- Closes the top of a robot head's hood, and the upper part of its back, where leads enter from below.
- Datum: inside of the hood's front wall, upper edge of its sides.
- Hood: painted steel, 1.5 mm thick, 135 inside, with front corners of 13.5 inside radius. Its sides run 190.5 back and go down 77 at the rear edge. Their upper rear corner has a radius of 3, the lower one of 2.
- The joint must be permanent and look like one piece with the hood.
- Inside, a motor ends 6 mm below the upper edge, and the head's back plate 3 mm below it.
- A hand may press on the top with 50 N.
- Glue splashes and cleaner.
- One per hood, 400 a year.

Two openings meet at the rear edge, so one sheet with a single bend closes both: a top 190.5 long and a back wall 77 high. That saves a weld along the rear edge.

I use the hood's own material, DC01 at 1.5, so both sides of the weld melt alike and take the same powder coat. Pressed at the middle with 50 N, the top gives about 0.2 mm, while the back plate is 1.5 below its underside and the motor 4.5.

The sheet lies between the hood's walls, 135 wide, and its front corners follow the 13.5 radius, which leaves no gap to fill. The bend is 1.5 inside and 3 outside, in line with the corner of the sides. The back wall's lower edge is rounded to the sides' radius of 2 over its whole width; left square, it would stand 0.8 out of their corners. The rounding is ground when the weld is dressed, and the inner edge is then deburred, since leads pass there.

The part in FreeCAD (millimetres):

```python
"""Hood top. The brief's datum lies at y = -124.5, z = 320; x = 0 is the hood's middle, y points to the rear and z up."""

import math
import FreeCAD as App
import Part
from FreeCAD import Vector

HOOD_HALF = 69
HOOD_FRONT = -126
HOOD_H = 320
HOOD_T = 1.5
HOOD_R = 15
HOOD_IN = HOOD_HALF - HOOD_T
PEAK_REAR, PEAK_Z = 66, 243  # the hood's rear peak, over the cable entry
PEAK_R = 2  # lower rear corner of the hood's sides


def at(y, z):
    """A point of the section, which is drawn on the left side."""
    return Vector(-HOOD_IN, y, z)


def arc(y, z, radius, start, end):
    """An arc of the section about (y, z), with its angles in radians from the y axis."""
    angles = (start, (start + end) / 2, end)
    return Part.Arc(*[at(y + radius * math.cos(a), z + radius * math.sin(a)) for a in angles])


front = HOOD_FRONT + HOOD_T
bend_y, bend_z = PEAK_REAR - 2 * HOOD_T, HOOD_H - 2 * HOOD_T

# the back wall's lower edge follows the corners of the sides
lower = arc(PEAK_REAR - PEAK_R, PEAK_Z + PEAK_R, PEAK_R, -math.acos((PEAK_R - HOOD_T) / PEAK_R), 0)
outer = arc(bend_y, bend_z, 2 * HOOD_T, 0, math.pi / 2)
inner = arc(bend_y, bend_z, HOOD_T, math.pi / 2, 0)

section = [
    lower,
    Part.LineSegment(lower.EndPoint, outer.StartPoint),
    outer,
    Part.LineSegment(outer.EndPoint, at(front, HOOD_H)),
    Part.LineSegment(at(front, HOOD_H), at(front, HOOD_H - HOOD_T)),
    Part.LineSegment(at(front, HOOD_H - HOOD_T), inner.StartPoint),
    inner,
    Part.LineSegment(inner.EndPoint, lower.StartPoint),
]
top = Part.Face(Part.Wire([g.toShape() for g in section])).extrude(Vector(2 * HOOD_IN, 0, 0))

# front corners
corners = [
    e for e in top.Edges
    if abs(e.CenterOfMass.x) > HOOD_IN - 0.01 and e.CenterOfMass.y < front + 0.01
]
top = top.makeFillet(HOOD_R - HOOD_T, corners)

result = top
Part.show(result)
```
